Output shaft with pinion for a miniature rotary actuator, 3,000 a year. Heights are from the housing's underside, where the floor under the shaft is at 0.8 mm.

Two ball bearings of 5 mm bore carry it: one from 1 to 3.5 (inner ring 5.9 across), one from 10 to 13 (inner ring 6.2). The shaft must take 20 N of thrust either way through their inner rings. Between them a rack drives it: module 0.5, 20 degrees, reference line 3.65 mm from the shaft's axis, 5.5 mm of travel for 90 degrees. The pinion chamber is 8.6 across and the shaft is lowered in from above, into mesh.

The output end is 5 g6 up to 28, with a flat 4.5 across over the top 12.5. At mid stroke the rack has a tooth at its centre, and the flat must face 45 degrees clockwise from the rack, seen from above. Worst loads: 25 N sideways at 21.75, and 0.059 N m.

5.5 mm for a quarter turn means a 7 mm pitch diameter, so 14 teeth. The rack line at 3.65 asks for a profile shift of 0.3, which also avoids undercut. The tips are then 8.3 across and clear the chamber by 0.15 all round.

I cut the pinion on the shaft itself: there is no room for a joint. It is stainless 420, turned, hobbed, then hardened, with journals and collars ground. The flat is milled in step with a tooth gap, so the angle holds at assembly.

A collar 5.7 across and 0.3 high at each end of the pinion bears on the inner ring only. Beside each, a 4.8 mm neck lets the grinding wheel run out, so the ring lies flat. The pinion's lower end is chamfered to find the rack.

The side load bends the shaft most at the upper bearing: 25 x 10.25 = 256 N mm, or 21 MPa.

CAD program (CadQuery, mm):

```python
"""Shaft."""

import math
import cadquery as cq

DRILL_POINT = 140
LEAD_IN = 0.3
LOWER_BEARING, LOWER_BEARING_Z = (5, 8, 2.5, 5.9), 1  # MR85ZZ
UPPER_BEARING_Z = 10
CHAMBER_Z = LOWER_BEARING_Z + LOWER_BEARING[2]
MODULE, TEETH, PRESSURE_ANGLE, SHIFT = 0.5, 14, 20, 0.3
BACKLASH = 0.03  # of the pair; with the rack's side play it is 0.7 degrees at the shaft
THINNING = BACKLASH / 2
TOOTH_LEAD_IN = 0.5
PITCH_R = MODULE * TEETH / 2
TIP_R = PITCH_R + MODULE * (1 + SHIFT)
ROOT_R = TIP_R - 2.25 * MODULE
SHAFT_D, SHAFT_TOP_Z, SHAFT_CHAMFER = 4.99, 28, 0.3  # 5 g6, output end and both journals
FLAT_Y, FLAT_L = 2, 12.5
CENTRE_D, CENTRE_DEPTH, CENTRE_MOUTH_D = 1.2, 2, 1.8
SHAFT_FOOT_Z, COLLAR_D, COLLAR_H = 1.1, 5.7, 0.3
NECK_D, NECK_W = 4.8, 0.5  # run-out for the grinding wheel, so that each ring lies flat on its collar
PINION_Z0, PINION_Z1 = CHAMBER_Z + COLLAR_H, UPPER_BEARING_Z - COLLAR_H
STOP_SWING = 90
MID_SWING = -STOP_SWING / 2


def point_h(d):
    """Height of a drill's point."""
    return d / 2 / math.tan(math.radians(DRILL_POINT / 2))


def cone_h(d):
    """Height of a 60 degree cone that is d across, for the centre."""
    return d / 2 / math.tan(math.radians(30))


def turned(outline):
    """A solid of revolution about z from (radius, z) corners."""
    return cq.Workplane("XZ").polyline(outline).close().revolve(360, (0, 0, 0), (0, 1, 0))


def pinion():
    """Involute teeth, indexed to the flat: at mid swing a gap faces the middle tooth of the rack."""
    alpha = math.radians(PRESSURE_ANGLE)
    base_r = PITCH_R * math.cos(alpha)
    thickness = MODULE * (math.pi / 2 + 2 * SHIFT * math.tan(alpha)) - THINNING

    def flank(r, side):
        roll = math.acos(min(1, base_r / r))
        angle = thickness / (2 * PITCH_R) + (math.tan(alpha) - alpha) - (math.tan(roll) - roll)
        return r * math.cos(angle), side * r * math.sin(angle)

    radii = [base_r + (TIP_R - base_r) * (k / 6) ** 2 for k in range(7)]
    plane = cq.Workplane("XY", origin=(0, 0, PINION_Z0))
    tooth = (
        plane.moveTo(0, 0)
        .lineTo(*flank(base_r, 1))
        .spline([flank(r, 1) for r in radii[1:]], includeCurrent=True)
        .threePointArc((TIP_R, 0), flank(TIP_R, -1))
        .spline([flank(r, -1) for r in radii[-2::-1]], includeCurrent=True)
        .close()
        .extrude(PINION_Z1 - PINION_Z0)
    )
    wheel = plane.circle(ROOT_R).extrude(PINION_Z1 - PINION_Z0)
    for i in range(TEETH):
        angle = 90 - MID_SWING + 180 / TEETH + i * 360 / TEETH
        wheel = wheel.union(tooth.rotate((0, 0, 0), (0, 0, 1), angle))
    return wheel


r, neck_r, collar_r, centre_r = SHAFT_D / 2, NECK_D / 2, COLLAR_D / 2, CENTRE_D / 2
blank = turned([
    (0, SHAFT_FOOT_Z), (r - LEAD_IN, SHAFT_FOOT_Z), (r, SHAFT_FOOT_Z + LEAD_IN),
    (r, CHAMBER_Z - NECK_W), (neck_r, CHAMBER_Z - NECK_W), (neck_r, CHAMBER_Z), (collar_r, CHAMBER_Z),
    (collar_r, UPPER_BEARING_Z), (neck_r, UPPER_BEARING_Z), (neck_r, UPPER_BEARING_Z + NECK_W), (r, UPPER_BEARING_Z + NECK_W),
    (r, SHAFT_TOP_Z - SHAFT_CHAMFER),
    (r - SHAFT_CHAMFER, SHAFT_TOP_Z), (CENTRE_MOUTH_D / 2, SHAFT_TOP_Z), (centre_r, SHAFT_TOP_Z - cone_h(CENTRE_MOUTH_D - CENTRE_D)),
    (centre_r, SHAFT_TOP_Z - CENTRE_DEPTH), (0, SHAFT_TOP_Z - CENTRE_DEPTH - point_h(CENTRE_D))])
teeth = pinion()
lead_in = turned([(TIP_R - 2 * TOOTH_LEAD_IN, PINION_Z0 - TOOTH_LEAD_IN), (TIP_R + TOOTH_LEAD_IN, PINION_Z0 - TOOTH_LEAD_IN),
                  (TIP_R + TOOTH_LEAD_IN, PINION_Z0 + 2 * TOOTH_LEAD_IN)])
flat = cq.Workplane("XY", origin=(0, FLAT_Y, SHAFT_TOP_Z - FLAT_L)).box(
    SHAFT_D, SHAFT_D, FLAT_L, centered=(True, False, False))

result = blank.union(teeth).cut(lead_in).cut(flat)
```
